This is the floor of a cleaning robot's frame, 300 a year, in a wet bay. Datum: machine centre, y rearward; underside 170 above the floor.

**Room:** covers' inner faces at x ±278, converging forward 1.5°; rear door at y 318; brush motors back to y −102.

**Steel joined to it:** keels below (±49, −95 to −25); posts 30 square (±205; −77, 262); wheel brackets 108 long (±211, 221), each bringing 1,100 N and 50 N m; castor lugs with tabs 8 × 26 (±143.8 and ±216.2, −69); switch plates 76 long on top (±246.5, 183); castor spring seats 22 round (±180, 10) and squeegee stop channels (±86, 65) below; the door's lower rail, 206 long and 5 thick, on the rear edge.

**Screwed to it:**
- M8: spring pins (±232, 140)
- M6: squeegee post (±27, 30), (0, 3); arm stops (±224.5, 34); battery stops (±60, 258.5); strap (±194, 63)
- M5: cover brackets (±248, −69), (±251, 31), (±253, 106); earthing wire (−233, −51)
- M4: battery strips (±120; −50, 110, 270)

**Cables:** grommets for 20 mm holes at (±188, 221). The battery weighs 22 kg.

The wheel brackets settle the thickness. Each brings 50 N m into the plate over 108 mm, less the 20 mm cable hole beside it. In 8 mm plate that leaves 88 × 8²/6 = 939 mm³, so about 53 MPa. S235 carries that easily and welds to the members. 8 mm also gives the M8 and M6 screws a full thread without nuts; under the battery nobody could reach any.

The plate is laser-cut, tapped and chamfered, then welded and powder coated with the frame. The M4 threads need 3.3 mm holes, under half the plate's thickness and too small for a clean laser cut, so the laser only marks their centres and they are drilled. All threads are plugged for the coating: powder would jam the screws and insulate the earthing wire.

Its outline follows the covers with 5 mm to spare, which the door rail fills at the rear, and stops at y −95, 7 behind the brush motors. The four castor lugs stand in slots of 8.3 × 26.3, so the plate itself spaces them and the welder needs no jig there. All tapped holes come from the same cutting program, so their positions agree with one another.

The model, in CadQuery:

```python
"""Base plate."""

import math
import cadquery as cq

WALL = 3
BODY_HALF, LEAN, TOE = 286, 1.7, 1.5  # half width at the floor; the sides lean in and converge forward
BACK_Y, BACK_LEAN, BACK_R = 329, 2.6, 45
STATIC_WIRE_AT = (-233, -51)
THICK = 8
THIN = 5
BASE_Z, BASE_FRONT = 170, -95
BASE_TOP = BASE_Z + THICK
BRACKET_HOLE = 28
BATTERY = (348, 339, 200)
BATTERY_Y = 79
STRAP_FOOT_X = 194
BATTERY_BACK = BATTERY_Y + BATTERY[1] / 2
PAD_X = 120
PAD_SCREW_YS = (-50, 110, 270)
STRAP_Y = BATTERY_Y - 16
WHEEL_Y = 221
SIDE_CASTOR_X = 180
ARM_PIVOT, ARM_INSIDE, ARM_T, ARM_RANGE = (-74, 78), 42, 5, (-4, 10)  # trailing arms: the wheels drop 8 and rise 20
LUG_X, LUG_TAB = ARM_INSIDE - 1.8, (-8, 18)  # a lug's outer face, and the ends of its tab from the pivot
SWING_Y = 30
SWING_POST_SCREWS = ((27, 0), (-27, 0), (0, -27))
CENTRING_XS = (68, 232)
CENTRING_Y = 140
RUBBER_STOP = (20, 30)
SMALL_PASS = 20
SIDES = (-1, 1)  # right, left


def tan(angle):
    return math.tan(math.radians(angle))


def side_x(y, z):
    return BODY_HALF + y * tan(TOE) - z * tan(LEAN)


def back_y(z):
    return BACK_Y - z * tan(BACK_LEAN)


def both(half):
    """The corners of a symmetric outline, from those of its right half."""
    return [*half, *((-x, y) for x, y in reversed(half) if x)]


def swung(point, about, angle):
    u, v = point[0] - about[0], point[1] - about[1]
    c, s = math.cos(math.radians(angle)), math.sin(math.radians(angle))
    return about[0] + u * c - v * s, about[1] + u * s + v * c


def shifted(points, u, v):
    return [(p[0] + u, p[1] + v) for p in points]


def skirt_bracket_holes():
    """The brackets stand square to the inside of the body's sides."""
    across, along = BRACKET_HOLE * math.cos(math.radians(TOE)), BRACKET_HOLE * math.sin(math.radians(TOE))
    return both([(side_x(y, BASE_Z) - WALL - across, y + along) for y in (-70, 30, 105)])


def centring_pins(end):
    """Where the centring springs hook on: 0 at the yoke, 1 at the frame."""
    return [(s * CENTRING_XS[end], CENTRING_Y) for s in SIDES]


def pad_screw_points():
    return [(s * PAD_X, y) for s in SIDES for y in PAD_SCREW_YS]


BATTERY_STOPS = both([(60, BATTERY_BACK + RUBBER_STOP[0] / 2)])
WHEEL_CABLE_HOLE = (188, WHEEL_Y)
ARM_HORN = swung((4, BASE_Z), ARM_PIVOT, -ARM_RANGE[1])
DROOPED_HORN_Y = swung(ARM_HORN, ARM_PIVOT, ARM_RANGE[0])[0]
ARM_STOPS = both([(-SIDE_CASTOR_X - ARM_INSIDE - ARM_T / 2, DROOPED_HORN_Y + RUBBER_STOP[0] / 2)])

inset = WALL + THIN
corners = both([(side_x(y, BASE_TOP) - inset, y) for y in (BASE_FRONT, back_y(BASE_TOP) - inset)])
lugs = both([(SIDE_CASTOR_X + s * (LUG_X - THICK / 2), ARM_PIVOT[0] + sum(LUG_TAB) / 2) for s in SIDES])
tapped = [*shifted(SWING_POST_SCREWS, 0, SWING_Y), *ARM_STOPS, *BATTERY_STOPS, *both([(STRAP_FOOT_X, STRAP_Y)])]

result = (
    cq.Workplane("XY")
    .polyline(corners)
    .close()
    .extrude(THICK)
    .edges("|Z")
    .edges(">Y")
    .fillet(BACK_R - inset)
)
result = result.cut(
    cq.Workplane("XY")
    .pushPoints(lugs)
    .rect(THICK + 0.3, LUG_TAB[1] - LUG_TAB[0] + 0.3)
    .extrude(THICK)
)

for diameter, points in (
    (8, centring_pins(1)),
    (6, tapped),
    (5, [*skirt_bracket_holes(), STATIC_WIRE_AT]),
    (4, pad_screw_points()),
    (SMALL_PASS, both([WHEEL_CABLE_HOLE])),
):
    result = result.cut(cq.Workplane("XY").pushPoints(points).circle(diameter / 2).extrude(THICK))
```
